At the tail of a racing quadcopter, hold the battery socket and a capacitor. Datum: the frame plate's top face, x rearward from the craft's centre.

- Plate: a tongue 10.6 mm wide and 2.5 mm thick. It is that narrow only from x = 31.1 to 35.5; ahead and behind, the plate is wider. M2 screws rise 2.5 mm above it at x = 27 and 32.5.
- XT30 socket: 10.2 x 5.2 mm, from x = 26 to 36, open to the rear. Each wide face has a groove 2.2 mm wide and 0.6 mm deep, centred 2.9 mm from its front end.
- Capacitor: 8 mm across, 12 mm long from x = 25, legs forward. A waist 0.5 mm deep runs from 1.8 to 3.4 mm behind its front end.
- Room: a deck 20 mm up, back to x = 29.9; posts with inner faces at y = ±8.1.

Staff pull the plug rearward with 20 N, many times a day. 300 a year without moulds; 60 °C in storage.

The pull is the main load, so it goes into solid shapes, not a snap. The socket slides in from the right onto two ribs that fill its grooves; a 1 mm lip only stops it sliding back out. The ribs' roots see 20 / (2 x 1.9 x 7.7), under 1 MPa.

The pull acts 6.2 mm above the plate and tips the mount about its rear end. That loads the front screw with about 13 N, so both screws get heat-set inserts in a 3.4 mm floor. Skirts beside the tongue stop the mount from twisting.

The capacitor lies above the socket in a ring with a 1 mm slit. Beads on the ring's two jaws drop into the waist, and a seat stops the can. The seat stands only in the lower cradle, so it doesn't stiffen the jaws. The ring's top is 19 mm up, 1 mm below the deck.

I print it in PETG on its rear end, so the jaws bend along their layers, and so does the roof over the socket, which lifts 0.7 mm to let the socket past the lip. The jaws start 4.5 mm above the bed and need support there.

The model, in OpenSCAD:

```openscad
// Tail mount. Straddles the tongue and is screwed to it from below. The battery socket slides in from the right onto two ribs; the capacitor snaps into a slit ring.

$fn = 96;
eps = 0.01;

INSERT_D = 3;
LEAD_IN = 0.3;  // at the mouths of bores and forks
PLAY = 0.15;  // a side, where a printed piece slips over another
PLATE_T = 2.5;
TONGUE_Y = 5.3;
HOLDER_H = 25;
SLIT = 1;
DECK = HOLDER_H + PLATE_T;
POLE_Y = 2.5;
XT30_W = 10.2;
XT30_H = 5.2;
XT30_X = 26;
TAIL_WALL = 0.9;
TAIL_FLOOR = 3.4;
XT30_Z = DECK + TAIL_FLOOR + PLAY + XT30_H / 2;
CAN_D = 8;
CAN_L = 12;
CAN_Z = XT30_Z + XT30_H / 2 + TAIL_WALL + 2 * PLAY + CAN_D / 2;
TAIL_Y = 6.8;
TAIL_FRONT = 23.8;
RING_REAR = 31;
TAIL_REAR = 35.5;
SKIRT_L = 4;
TAIL_SCREWS = [[27, 0], [32.5, 0]];  // from below; they take the push and pull of the plug
// grip grooves of the socket, and the lip that keeps it in
GROOVE_AT = 2.9;
GROOVE_L = 2.2;
GROOVE_DEEP = 0.6;
SOCKET_LIP = 1;
// the rolled waist of the can
WAIST_AT = 1.8;
WAIST_L = 1.6;
WAIST_DEEP = 0.5;
// from the can's axis: the beads begin at the jaws' tips, and the seat ends below their roots
JAW_BEAD_Z = 3.3;
CAN_SEAT_Z = -2.4;

plug_z = XT30_Z - DECK;
can_z = CAN_Z - DECK;
half_h = XT30_H / 2 + PLAY;
bore = CAN_D / 2 + PLAY;
skirt_y = TONGUE_Y + PLAY;
lip_y = XT30_W / 2 + PLAY;
floor_z = TAIL_FLOOR;
roof = plug_z + half_h + TAIL_WALL;

function xy(c) = [c[0], c[1]];
function unit(v) = v / norm(v);

// The arc of radius r that rounds corner p between its neighbours a and b.
function arc(a, p, b, r) =
    let (
        u = unit(a - p),
        v = unit(b - p),
        half = acos(u * v) / 2,
        centre = p + unit(u + v) * r / sin(half),
        start = p + u * r / tan(half) - centre,
        from = atan2(start[1], start[0]),
        turn = (cross(u, v) < 0 ? 1 : -1) * (180 - 2 * half),
        n = ceil($fn * abs(turn) / 360)
    )
    [for (i = [0:n]) centre + r * [cos(from + turn * i / n), sin(from + turn * i / n)]];

// A face through corners [x, y] or [x, y, radius].
module outline(corners) {
    n = len(corners);
    polygon([
        for (i = [0:n - 1])
            let (c = corners[i])
            each len(c) == 2 ? [c] : arc(xy(corners[(i + n - 1) % n]), xy(c), xy(corners[(i + 1) % n]), c[2])
    ]);
}

// Extrudes a (y, z) profile along x.
module along_x(x, length) {
    translate([x, 0, 0])
        rotate([90, 0, 90])
            linear_extrude(length)
                children();
}

// Revolves (x, radius) corners about the can's axis.
module around_can(corners) {
    translate([0, 0, can_z])
        rotate([0, 90, 0])
            rotate_extrude()
                polygon([for (c = corners) [c[1], c[0]]]);
}

// AMASS XT30: round at the minus pole and square at the plus pole, so that it mates one way.
module xt30_section(less = 0) {
    y = XT30_W / 2 - less;
    z = XT30_H / 2 - less;
    outline([[-y, z, z - 0.2], [y, z, 0.6], [y, -z, 0.6], [-y, -z, z - 0.2]]);
}

// on the ring's two jaws; they drop into the waist of the can
module beads() {
    x = TAIL_FRONT - 1;
    at = CAN_X() + WAIST_AT + PLAY;
    crest = CAN_D / 2 - WAIST_DEEP + 0.05;
    intersection() {
        around_can([
            [at, bore + PLAY], [at, crest], [at + WAIST_L / 2, crest],
            [at + WAIST_L, bore], [at + WAIST_L, bore + PLAY]
        ]);
        translate([x, -TAIL_Y, can_z + JAW_BEAD_Z])
            cube([CAN_L, 2 * TAIL_Y, CAN_D]);
    }
}

function CAN_X() = 25;

// stops the can; it stands in the cradle only, so that the jaws bend freely
module seat() {
    x = TAIL_FRONT + 0.5;
    intersection() {
        around_can([
            [TAIL_FRONT, bore + PLAY], [TAIL_FRONT, bore - TAIL_WALL],
            [x, bore - TAIL_WALL], [x + TAIL_WALL + PLAY, bore + PLAY]
        ]);
        translate([TAIL_FRONT - 1, -TAIL_Y, can_z + CAN_SEAT_Z - CAN_D])
            cube([CAN_L, 2 * TAIL_Y, CAN_D]);
    }
}

module section() {
    difference() {
        union() {
            outline([
                [-TAIL_Y, 0], [TAIL_Y, 0], [TAIL_Y, roof, 0.6],
                [CAN_D / 2, can_z], [-CAN_D / 2, can_z], [-TAIL_Y, roof - 1, 2]
            ]);
            translate([0, can_z])
                circle(bore + TAIL_WALL);
        }
        translate([0, plug_z])
            xt30_section(-PLAY);
        // mouth
        polygon([
            [0, floor_z], [lip_y, floor_z], [lip_y, floor_z + SOCKET_LIP],
            [lip_y + SOCKET_LIP / 2, floor_z + SOCKET_LIP],
            [TAIL_Y, floor_z + LEAD_IN], [TAIL_Y + eps, floor_z + LEAD_IN],
            [TAIL_Y + eps, plug_z + half_h], [0, plug_z + half_h]
        ]);
    }
}

module room() {
    around_can([
        [TAIL_FRONT - eps, 0], [TAIL_FRONT - eps, bore], [TAIL_REAR - LEAD_IN, bore],
        [TAIL_REAR + eps, bore + LEAD_IN + eps], [TAIL_REAR + eps, 0]
    ]);
}

module rib() {
    x = XT30_X + GROOVE_AT;
    w = GROOVE_L / 2 - PLAY;
    y = XT30_W / 2;
    c = 2 * LEAD_IN;
    translate([0, 0, half_h - GROOVE_DEEP])
        linear_extrude(GROOVE_DEEP + eps)
            polygon([
                [x - w, POLE_Y - y], [x + w, POLE_Y - y], [x + w, y - c],
                [x + w - c, y], [x - w + c, y], [x - w, y - c]
            ]);
}

module skirt() {
    along_x(TAIL_REAR - SKIRT_L, SKIRT_L)
        polygon([
            [skirt_y, eps], [TAIL_Y, eps], [TAIL_Y, -PLATE_T],
            [skirt_y + LEAD_IN, -PLATE_T], [skirt_y, 2 * LEAD_IN - PLATE_T]
        ]);
}

module mount() {
    difference() {
        union() {
            difference() {
                along_x(TAIL_FRONT, TAIL_REAR - TAIL_FRONT)
                    section();
                room();
            }
            seat();
            beads();
        }
        translate([TAIL_FRONT - eps, -SLIT / 2, can_z + bore / 2])
            cube([2 * CAN_L, SLIT, bore]);
        // behind the top plate the can lies in an open cradle
        translate([RING_REAR, -TAIL_Y, can_z])
            cube([CAN_L, 2 * TAIL_Y, CAN_D]);
        for (at = TAIL_SCREWS)
            translate([at[0], at[1], -eps])
                cylinder(d = INSERT_D, h = floor_z + 2 * eps);
    }
    for (side = [0, 1]) {
        translate([0, 0, plug_z])
            mirror([0, 0, side])
                rib();
        mirror([0, side, 0])
            skirt();
    }
}

mount();
```
